- Base of a robot's arm: houses the turret drive and joins it to the deck's carriers. IP65, outdoors.
- Datum: turret axis at the turret's underside; x rearward, z down.
- Reducer: 70 across, z 10 to 37, six M4 on a 50 circle in its back. A seal cover, z 1 to 5, closes the top.
- Motor: 43 across, z 6 to 39, three M3 on a 32 circle, at x 66.25 and movable 1.5 each way for belt tension.
- Belt and pulleys: z 43 to 51, 55 across at the reducer.
- Stand pipe for the turret's wires: 10 across, z 13.5 to 60.6, up through web and reducer. Its foot sits under the web, inside the belt, on two M3 at x 36, 17 apart.
- Drive board 88 × 50, M3 at 80 × 42.
- Carriers bolt to side faces 76 apart: M5 at x 23 and 83, 4 mm dowels at x 41 and 65, all at z 25.
- Deck at z 65. Two M12 cable glands face rearward.
- 33 Nm tilting, 57 Nm twisting. 40 a year.

Reducer, motor and belt need true faces in one piece, so I mill it from a 6061 block, from top and bottom. At 40 a year a casting would need a pattern and still all this machining.

A 5 mm web at z 37 to 42 divides it. Reducer and motor go in from above, belt and board from below. The reducer's screws pass through the web. Under 33 Nm the worst one pulls 2 × 33 / (6 × 0.025) = 440 N, easy for an M4. The motor stands on the same web, thinned to 3 mm, in slots that give the belt its 1.5 mm each way.

Motor and belt fill the front, so the board sits behind them, at x 152, and the body grows to 244 mm. Nothing tall is there, so the roof drops by 7 mm. The end wall is 6 mm thick for the gland threads. The side walls thicken inward where the floor's screws need metal.

The underside ends at z 61, which leaves room for a thin floor plate and its screw heads above the deck.

IP65 sets the side walls beside the motor. The carriers' holes are 8 mm deep and would break through a wall of 7 mm into the motor's room. So the walls are 10 mm thick there, and the holes are blind with flat floors. That leaves 2 mm of metal behind them, or 1.3 mm where the front pair passes the reducer's bore, and 6.5 mm of air on each side of the motor. It costs about 40 g.

Cover and floor plate are bedded in liquid sealant, spread over the whole rim and round each screw. A 2 mm O-ring would need a groove 2.7 mm wide, but the cover's rim narrows to 3 mm behind the motor, and the floor's screws leave only 3 mm of rim outside them. Whoever opens either one must clean both faces and seal them afresh.

CAD program (CadQuery, mm):

```python
"""Pedestal."""

import math
import cadquery as cq

CLEAR = {2: 2.4, 2.5: 2.9, 3: 3.4, 4: 4.5, 5: 5.5, 6: 6.6}
DOWEL = 0.02
SIDES = (-1, 1)


def grid(xs, ys):
    return [(x, y) for x in xs for y in ys]


def both(size, middle=0):
    return (middle - size, middle + size)


def polar(radius, angle):
    return (radius * math.cos(math.radians(angle)), radius * math.sin(math.radians(angle)))


def bolt_circle(diameter, count, start=0):
    return [polar(diameter / 2, start + 360 * k / count) for k in range(count)]


DECK_Z = 143
WEB = 2.5
RAIL_H = 22
AXIS_BOARD_HOLES = grid(both(40), both(21))
HOUSING_IN = 5
SEAT = 37
MOTOR_FACE = 39
SEAT_BACK = 42
REDUCER_D = 70
ROOM_HALF = 28  # leaves side walls of 10, deeper than the carriers' holes
REDUCER_SCREWS = bolt_circle(50, 6)
MOTOR_CENTRES, MOTOR_TAKE_UP, MOTOR_SCREWS = 66.25, 1.5, bolt_circle(32, 3, 60)
WEB_BORE = 38
PIPE_SCREWS = grid([36], both(8.5))
TURRET_Y = 228
TURRET_Z = 208
BASE_HALF, BASE_LENGTH, BASE_STEP, BASE_ROOF, BASE_DEPTH, BASE_CHAMFER = 38, 206, 108, 12, 61, 10
BASE_TOP_SCREWS = grid([-29], both(29)) + grid((20, 100), both(34))
BASE_FLOOR_SCREWS = grid((-18, 70, 152), both(33.5))
BASE_GLANDS = [(12, 42), (-14, 36)]
ARM_BOARD_X, ARM_BOARD_SEAT = 152, 21
WING_Y = 175
WING_SCREWS = grid(both(30), [18])
WING_DOWELS = grid(both(12), [18])


def at_x(x):
    """Workplane with coordinates (y, z); it faces +x."""
    return cq.Workplane("YZ", origin=(x, 0, 0))


def at_y(y):
    """Workplane with coordinates (x, z); it faces -y."""
    return cq.Workplane("XZ", origin=(0, y, 0))


def at_z(z):
    return cq.Workplane("XY", origin=(0, 0, z))


def shifted(spots, x=0, y=0):
    return [(a + x, b + y, *rest) for a, b, *rest in spots]


def mirrored(half):
    """A whole outline from its half at positive first coordinates."""
    return [*half, *((-x, *rest) for x, *rest in reversed(half))]


def mirrored_y(half):
    """A whole outline from its half at positive y, given from low x to high x."""
    return [*((x, -y, *rest) for x, y, *rest in half), *reversed(half)]


def outline(corners):
    """A polygon sketch; a third number rounds that corner."""
    points = [c[:2] for c in corners]
    sketch = cq.Sketch().polygon([*points, points[0]])
    for x, y, radius in (c for c in corners if len(c) == 3):
        sketch = sketch.vertices(cq.selectors.NearestToPointSelector((x, y, 0))).fillet(radius).reset()
    return sketch


def bossed(xs, half, bosses, reach, radius, width=4.5):
    """Outline of a pocket along x whose long walls bulge in to `reach` at each screw boss."""
    run = half - reach
    wall = [(xs[0], half, radius)]
    for x in sorted(bosses):
        wall += [(x - width - run, half, radius), (x - width, reach, 3), (x + width, reach, 3), (x + width + run, half, radius)]
    return mirrored_y([*wall, (xs[1], half, radius)])


def holes(body, plane, spots, diameter, depth):
    """Holes that start on a plane; depth counts along its normal."""
    return body.copyWorkplane(plane).pushPoints(spots).circle(diameter / 2).cutBlind(depth)


CENTRE = [(0, 0)]

bottom, seat = at_z(BASE_DEPTH), REDUCER_D / 2 + 0.05
board_screws = shifted(AXIS_BOARD_HOLES, ARM_BOARD_X)

base = (
    at_z(HOUSING_IN)
    .placeSketch(outline(mirrored_y([(-BASE_HALF, BASE_HALF, 16), (BASE_LENGTH, BASE_HALF, 8)])))
    .extrude(BASE_DEPTH - HOUSING_IN)
)

# the tail is lower, with two chamfers
base = (
    base.copyWorkplane(at_x(BASE_STEP))
    .polyline(mirrored([(BASE_HALF, 0), (BASE_HALF, BASE_ROOF + BASE_CHAMFER), (BASE_HALF - BASE_CHAMFER, BASE_ROOF)]))
    .close()
    .cutBlind(BASE_LENGTH - BASE_STEP)
)

# room for reducer and motor
base = holes(base, at_z(HOUSING_IN), CENTRE, 2 * seat, SEAT - HOUSING_IN)
base = (
    base.copyWorkplane(at_z(HOUSING_IN))
    .placeSketch(outline(mirrored_y([(0, ROOM_HALF), (BASE_STEP - 3, ROOM_HALF, 8)])))
    .cutBlind(SEAT - HOUSING_IN)
)
base = holes(base, at_z(SEAT), [(MOTOR_CENTRES, 0)], 48, MOTOR_FACE - SEAT)

# belt room
for corners in (
    bossed((-4, BASE_LENGTH - 6), 33.5, (70, 152), 30, 8),
    mirrored_y([(-33, 30, 12), (20, 30, 12)]),
):
    base = base.copyWorkplane(bottom).placeSketch(outline(corners)).cutBlind(SEAT_BACK - BASE_DEPTH)

# board bay, open to the motor
base = (
    base.copyWorkplane(bottom)
    .placeSketch(outline(bossed((92, BASE_LENGTH - 6), 33.5, (152,), 30, 8)))
    .cutBlind(ARM_BOARD_SEAT - BASE_DEPTH)
)

# relief above the board, between its four seats; it runs out into the motor's room
relief = mirrored_y([(-60, 16, 7.5), (-35, 16, 3), (-35, 27, 7.5), (35, 27, 7.5), (35, 16, 3), (47, 16, 7.5)])
base = (
    base.copyWorkplane(at_z(ARM_BOARD_SEAT))
    .placeSketch(outline(shifted(relief, ARM_BOARD_X)))
    .cutBlind(BASE_ROOF + WEB - ARM_BOARD_SEAT)
)

# The motor slides in slots to tension the belt.
for spots, width in ((shifted(MOTOR_SCREWS, MOTOR_CENTRES), CLEAR[3]), ([(MOTOR_CENTRES, 0)], 19)):
    base = (
        base.copyWorkplane(at_z(MOTOR_FACE))
        .pushPoints(spots)
        .slot2D(2 * MOTOR_TAKE_UP + width, width)
        .cutBlind(SEAT_BACK - MOTOR_FACE)
    )

base = holes(base, at_z(SEAT), CENTRE, WEB_BORE, SEAT_BACK - SEAT)
base = (
    base.copyWorkplane(at_z(SEAT_BACK))
    .pushPoints(REDUCER_SCREWS)
    .cskHole(CLEAR[4], 9.1, 90, depth=SEAT_BACK - SEAT)
)
base = holes(base, at_z(HOUSING_IN), BASE_TOP_SCREWS, 3, 9)
base = holes(base, bottom, BASE_FLOOR_SCREWS, 3, -9)
base = holes(base, at_z(ARM_BOARD_SEAT), board_screws, 3, -6.5)
base = holes(base, at_z(SEAT), PIPE_SCREWS, 3, SEAT_BACK - SEAT)
base = holes(base, at_x(BASE_LENGTH), BASE_GLANDS, 12, -6)

for side in SIDES:  # the carriers' holes are blind, with flat floors, so that the motor's room stays tight
    for spots, diameter in ((WING_SCREWS, 5), (WING_DOWELS, 4 - DOWEL)):
        places = [(TURRET_Y - WING_Y + y, TURRET_Z - DECK_Z - RAIL_H - z) for y, z in spots]
        base = holes(base, at_y(side * BASE_HALF), places, diameter, side * 8)

result = base
```
